Right half of a walking toy's chassis; 100,000 a year. Datum: seam plane; (y rearward, z above floor), distances outward, mm.
- Left half: 2.3 screws arrive at (-14.8, 172.8), (18.2, 142.8), (22.4, 206.4).
- Crank journals, 8 across, end 16.8 out: (0, 164), (14.8, 177). Each sits on a shaft whose other end runs in a like bearing of the left half. A forced leg puts up to 328 N on the first crank, 21 out.
- Gear pins, 2 across: (11.5, 164.6), (11.3, 153.6), (1.7, 148.3); (15.4, 188.5), (11.8, 198.9), (4.3, 190.8). In each trio pins end at 13.3, 6.8, 3.7; gears end at 7.8, 1.3, -5.2.
- Motors (-9.5, 146.6), (-6.8, 189.5): rear faces 15 out, 6.1 bearings, terminals 6.6 above and below.
- Shafts: 4 at (0, 137), 3 at (18, 137); levers start 19.9 out.
- Fixed 6 mm hexagon post: (0, 204), turned -36°, 11.5 to 16.8 out.
- Board: rear face y = -21.1, screw 10 out at z = 165.
- Torso ribs: 16.9 out.
- Lamp leads cross the top, clear of gears.

All these axes must keep their distances under load, so one stiff moulding carries them: PA6 with 30% glass, with 1.4 mm walls and 16.5 mm deep, inside the torso's ribs.

The crank bearings are 10.4 mm bosses that run inward from the wall, which gives them 7.7 mm of length. The middles of the two bearings on a shaft lie 12.65 mm either side of the seam, so the forced leg's 328 N, 21 mm out, puts 328 x (21 + 12.65)/25.3 = 436 N on the near one. That makes 436/(8 x 7.7) = 7.1 MPa on average, before the shaft's tilt raises it at the outer end.

Each gear pin ends in a blind boss that also keeps the gear in place. The last gear of each trio lies wholly beyond the seam, so its boss passes the seam by 5 mm to reach it. The motors' rear bearings and terminals pass through holes in the wall.

Outside, bosses carry the two shafts out to 19.7 mm, just short of the levers. The shoulder post's hexagon socket runs inward from the wall in a boss. An open trough across the top walls the leads off from the gears. Only the board's screw hole lies across the draw; a slide cores it.

The model, in build123d:

```python
"""Gearbox right.

X runs rearward, Y up from the floor and Z to the toy's left, which the comments call x. The half is drawn
outward along +Z from the seam and mirrored at the end, so outward is -Z in the result."""

import math
from functools import cache
from build123d import *

def polar(radius, degrees, about=(0, 0)):
    return about[0] + radius * math.cos(math.radians(degrees)), about[1] + radius * math.sin(math.radians(degrees))


def lean(height, degrees):
    return height * math.tan(math.radians(degrees))


def flipped(points):
    return [(-p[0], *p[1:]) for p in points]


def both(points):
    """A symmetric outline from its +x half."""
    return list(points) + flipped([p for p in points if p[0]])[::-1]


def oblong(u0, u1, v0, v1):
    return [(u0, v0), (u1, v0), (u1, v1), (u0, v1)]


LEFT, RIGHT = SIDES = 1, -1  # along x
DRAFT = 1.5
CORE_DRAFT = 0.6  # bosses, ribs and wells
SHUT_OFF = 3  # where the halves of a mould meet through an opening
BELOW = -1  # bodies start this far under the seam
PLAY = 0.2  # on the diameter, in running fits
SCREW_L = 8
PILOT, SCREW_HOLE = 1.8, 2.6
BOSS_D, SPIGOT = 4.4, 1.2  # the boss runs on past the seam and centres the other half
WELL_D = 5
WELL_BOSS = 7.2
WELL_FLOOR = 2.6
SHOULDER_Z = 204
HIP_Z = 137
LINK_Y = 18  # the ankle link's pivots lie this far behind the leg's
LINK_X0 = 19.9
AXLE_D, AXLE_L = 2, 20  # ISO 2338 pins, on which the compound gears turn
FOREARM_TILT = 6
ELBOW_TEETH = 12
CRANK_ANGLE = -FOREARM_TILT - 360 / ELBOW_TEETH
POST_D = 7
POST_FLATS = 6
POST_END = 11.5
MODULE = 0.5
MOTOR_TEETH = 11
PINION_TEETH = 10
WHEEL_TEETH = 34
OUTPUT_TEETH = 36
MESHES = [(OUTPUT_TEETH, PINION_TEETH), (WHEEL_TEETH, PINION_TEETH), (WHEEL_TEETH, PINION_TEETH), (WHEEL_TEETH, MOTOR_TEETH)]  # from the output up
WALK_SHAFT, WALK_TRAIN = (0, HIP_Z + 27), (3, -91, -151, -171.5)  # the output, and the way from each axis to the next, up to the motor
LIFT_SHAFT, LIFT_TRAIN = (14.8, 177), (87, 109, -133, -173)
CASE = [(-18.7, 138), (-13, 133.2), (19.5, 133.2), (22, 135.7), (22, 160), (26.2, 176), (26.2, 208.6), (24.7, 210.1), (-16.4, 210.1), (-18.7, 207.8)]
CASE_X, CASE_WALL, GEAR_BOSS = 16.5, 1.4, 3.9
CASE_SCREWS = [(-14.8, 172.8), (18.2, 142.8), (22.4, 206.4)]
TROUGH, TROUGH_WALL = [(-24, 201.6), (0.8, 201.6), (2.4, 203.4), (2.4, 215), (-24, 215)], 1.3  # open above and in front: the lamps' leads lie in it, walled off from the gears
CRADLE_HORNS = 4.6  # a motor's cradle reaches this far past its axis, toward the gears
WHEEL_X, WHEEL_T, PINION_L = (1.2, 7.7, 14.2), 2, 7  # the +x face of each compound gear, from the output up
MOTOR_X = 10
CRANK_X = (8.6, 16.8, 19.6)
CRANK_HUB = 8
HIP_SHAFT = (4, 60)
LINK_SHAFT = (3, 55)
BOARD_AT, BOARD_T = 21.1, 1.2  # depth of its rear face
BOARD_SCREWS, BOARD_RESTS = both([(10, 165)]), [(7, 143.3), (14, 192)]  # into the gearbox, which also bears it on two ribs: half length, height
MOTOR_D = 20.1
MOTOR_FLATS = 15.1
MOTOR_BOSS = (6.1, 1.6)
MOTOR_TABS = (6.6, 3)


def hexagon(flats, at=(0, 0), turn=0):
    return [polar(flats / math.sqrt(3), turn + 60 * k, at) for k in range(6)]


def shrunk(outline, by):
    """The outline with every side moved inward."""
    corners = [complex(*p) for p in outline]
    way = math.copysign(1, sum((a.conjugate() * b).imag for a, b in zip(corners, corners[1:] + corners[:1])))
    moved = []
    for before, here, after in zip(corners[-1:] + corners[:-1], corners, corners[1:] + corners[:1]):
        n, m = (1j * way * side / abs(side) for side in (here - before, after - here))
        point = here + by * (n + m) / (1 + (n.conjugate() * m).real)
        moved.append((point.real, point.imag))
    return moved


def pad(outline, top, base=BELOW, draft=DRAFT, bevel=0, wall=0):
    """A drafted extrusion of a polygon."""
    top, start = top - wall, max(base, 0)
    levels = [(base, 0), (top - bevel, 0), (top, bevel)] if bevel else [(base, 0), (top, 0)]
    rings = [[(*p, z) for p in shrunk(outline, wall + edge + lean(z - start, draft))] for z, edge in levels]
    sides = [(a[k - 1], a[k], b[k], b[k - 1]) for a, b in zip(rings, rings[1:]) for k in range(len(outline))]
    return Solid(Shell([Face(Wire.make_polygon(corners)) for corners in (rings[0], *sides, rings[-1])]))


def post(at, d, start, end, draft=0):
    """A round post or hole along Z, d across at its start; with draft it narrows toward its end."""
    base = Plane((*at, start), x_dir=(0.8, 0.6, 0), z_dir=(0, 0, end - start))
    length = abs(end - start)
    return Solid.make_cone(d / 2, d / 2 - lean(length, draft), length, base) if draft else Solid.make_cylinder(d / 2, length, base)


def turned(profile, at=Plane.XY):
    """A body of revolution about the plane's normal from (radius, height) corners."""
    face = Face(Wire.make_polygon([(r, 0, h) for r, h in profile]))
    return Solid.revolve(face, 360, Axis.Z).moved(at.location)


def within(body, *limits):
    for limit in limits:
        body = Compound(body.intersect(limit).solids())
    return body


def screw_spigots(places):
    return [post(at, BOSS_D, 0, -SPIGOT, DRAFT) - post(at, PILOT + 0.06, BELOW - 1, 1, CORE_DRAFT) for at in places]


def pilots(places, depths):
    return [post(at, PILOT + 0.06, BELOW - 1, depth, CORE_DRAFT) for at, depth in zip(places, depths)]


def wells(places):
    """Counterbores in the half that the screw heads bear on."""
    return [post(at, WELL_D, WELL_FLOOR, 50, -CORE_DRAFT) for at in places]


def well_bosses(places):
    return [post(at, WELL_BOSS, 0, 50, -CORE_DRAFT) for at in places]


def well_holes(places):
    steps = [(0, BELOW - 1), ((BOSS_D + PLAY) / 2, BELOW - 1), ((BOSS_D + PLAY) / 2, SPIGOT), (SCREW_HOLE / 2, SPIGOT), (SCREW_HOLE / 2, WELL_FLOOR + 0.5), (0, WELL_FLOOR + 0.5)]
    return [turned(steps, Plane((*at, 0))) for at in places]


def half_shell(skin, room, pegs=()):
    """A moulded half: its outer body less the room inside, cut off at the seam, with the pegs that pass the seam."""
    with BuildPart() as shell:
        add(skin)
        add(room, mode=Mode.SUBTRACT)
        split(bisect_by=Plane.XY, keep=Keep.TOP)
        if pegs:
            add(pegs)
    return shell.part


def train(output, ways):
    """The axes of one drive: output, three compound gears, motor."""
    axes = [output]
    for way, mesh in zip(ways, MESHES):
        axes.append(polar(MODULE * sum(mesh) / 2, way, axes[-1]))
    return axes


def trains():
    return train(WALK_SHAFT, WALK_TRAIN), train(LIFT_SHAFT, LIFT_TRAIN)


def pin_start(wheel_x):
    """Where the pin of a compound gear begins along x."""
    return min(wheel_x - (WHEEL_T + PINION_L - AXLE_L) / 2, CASE_X - 0.2) - AXLE_L


def gear_bosses(way):
    """Each carries one end of a gear's pin and keeps the gear in its place."""
    bosses = []
    for axes in trains():
        for at, x in zip(axes[1:], WHEEL_X):
            tip, floor = (x, pin_start(x) + AXLE_L) if way == LEFT else (WHEEL_T + PINION_L - x, -pin_start(x))
            bosses.append((post(at, GEAR_BOSS, tip + 0.2, CASE_X, -CORE_DRAFT), post(at, AXLE_D + 0.02, floor + 0.2, tip - 0.5, -CORE_DRAFT), tip))
    return bosses


def motor_seat(at):
    """The room in a cradle: the motor's can, snug at its front end, and under it a ledge at each round end."""
    flats, start = MOTOR_FLATS / 2 + 0.1, 4
    rounds = post(at, MOTOR_D + 0.2, start, MOTOR_X + 0.05, CORE_DRAFT) + post(at, MOTOR_D - 1.8, start, CASE_X - CASE_WALL, CORE_DRAFT)
    return within(rounds, pad(oblong(at[0] - flats, at[0] + flats, at[1] - 15, at[1] + 15), 20, start, CORE_DRAFT))


def board_pilot():
    """For a screw of the board; a slide cores it from the front."""
    (x, z), long = BOARD_SCREWS[0], SCREW_L - BOARD_T + 0.8
    return Plane((-BOARD_AT, z, x), x_dir=(0, 0, 1), z_dir=(1, 0, 0)).location * post((0, 0), PILOT + 0.06, 0, long, CORE_DRAFT)


def hip_shafts():
    return [((0, HIP_Z), HIP_SHAFT[0]), ((LINK_Y, HIP_Z), LINK_SHAFT[0])]


@cache
def case_skin(way):
    x, z = BOARD_SCREWS[0]
    with BuildPart() as case:
        add(pad(CASE, CASE_X, draft=CORE_DRAFT))
        add([post(at, d + 2.8, CASE_X - 1, LINK_X0 - 0.2, 1) for at, d in hip_shafts()] + [post((0, SHOULDER_Z), POST_D + 3, CASE_X - 1, CRANK_X[1], 1)])
        add([pad(oblong(-BOARD_AT, CASE[0][0] + 1, high - wide / 2, high + wide / 2), long, draft=CORE_DRAFT) for long, high, wide in [(x + 3, z, 5.4), *((*rest, 1.4) for rest in BOARD_RESTS)]])  # the board lies on these
        add(pad(oblong(-BOARD_AT, CASE[0][0], z - 2.4, z + 2.4), x + 2.4, 0, 0))
        add([board_pilot(), pad(hexagon(POST_FLATS + 0.06, (0, SHOULDER_Z), CRANK_ANGLE), CRANK_X[1] + 0.2, POST_END - 0.3, -CORE_DRAFT)], mode=Mode.SUBTRACT)
        if way == LEFT:
            add([post(axes[3], BOSS_D, CASE_X - 1, CASE_X + 1.2, 1) for axes in trains()])
            add(wells(CASE_SCREWS), mode=Mode.SUBTRACT)
    return case.part


@cache
def case_room(way):
    outputs, motors = ([axes[k] for axes in trains()] for k in (0, 4))
    with BuildPart() as room:
        add(pad(CASE, CASE_X, draft=CORE_DRAFT, wall=CASE_WALL))
        add([boss for boss, _, _ in gear_bosses(way)] + [post(at, CRANK_HUB + 2.4, CRANK_X[0] + 0.2, 20, -CORE_DRAFT) for at in outputs], mode=Mode.SUBTRACT)
        socket, (x, z) = post((0, SHOULDER_Z), POST_FLATS + 3.2, POST_END - 0.2, 20, -CORE_DRAFT), BOARD_SCREWS[0]
        add([socket, pad(shrunk(TROUGH, -TROUGH_WALL), 20, draft=-0.5), pad(oblong(-BOARD_AT, SCREW_L - BOARD_T + 2 - BOARD_AT, z - 2.2, z + 2.2), 20, x - 2.2, -CORE_DRAFT)], mode=Mode.SUBTRACT)
        if way == LEFT:  # a cradle grips the front of each motor round more than half of its can
            add([within(post((y, z), MOTOR_D + 2.8, 5, 20, -CORE_DRAFT), pad(oblong(y - 13, y + CRADLE_HORNS, z - 13, z + 13), 20, 4, -CORE_DRAFT)) for y, z in motors] + well_bosses(CASE_SCREWS), mode=Mode.SUBTRACT)
            add(pad(oblong(motors[0][0] - 8, motors[0][0] + CRADLE_HORNS, CASE[1][1], motors[0][1] - 6), 20, 5, -CORE_DRAFT), mode=Mode.SUBTRACT)  # joins the lower one to the floor
            add([body for at in motors for body in (motor_seat(at), post(at, 5.4, 14, CASE_X + 0.5))] + well_holes(CASE_SCREWS))  # the hole clears the stub of the pinion's gate
        else:  # the wall takes its rear bearing and lets its terminals out
            add([post(at, BOSS_D + 1.6, 0, 20, -CORE_DRAFT) for at in CASE_SCREWS], mode=Mode.SUBTRACT)
            add([post((y, z + up), d, 14, CASE_X + 0.5) for y, z in motors for up, d in ((0, MOTOR_BOSS[0] + 0.1), (MOTOR_TABS[0], 3.2), (-MOTOR_TABS[0], 3.2))] + pilots(CASE_SCREWS, (14, 14, 14)))
        add([hole for _, hole, _ in gear_bosses(way)] + [post(at, CRANK_HUB + PLAY + 0.1, CRANK_X[0], CASE_X + 0.3, CORE_DRAFT) for at in outputs])
        add([post(at, d + 0.02, LINK_X0, 14, -CORE_DRAFT) for at, d in hip_shafts()])
        add(within(pad(TROUGH, CASE_X - CASE_WALL, draft=CORE_DRAFT), pad(shrunk(CASE, -1.5), 20, draft=SHUT_OFF)) - socket)
    return room.part


def case_pegs():
    return screw_spigots(CASE_SCREWS) + [(boss - hole).split(Plane.XY, Keep.BOTTOM) for boss, hole, tip in gear_bosses(RIGHT) if tip < 0]


@cache
def make_gearbox_right():
    return mirror(half_shell(case_skin(RIGHT), case_room(RIGHT), case_pegs()), Plane.XY)


result = make_gearbox_right()
```
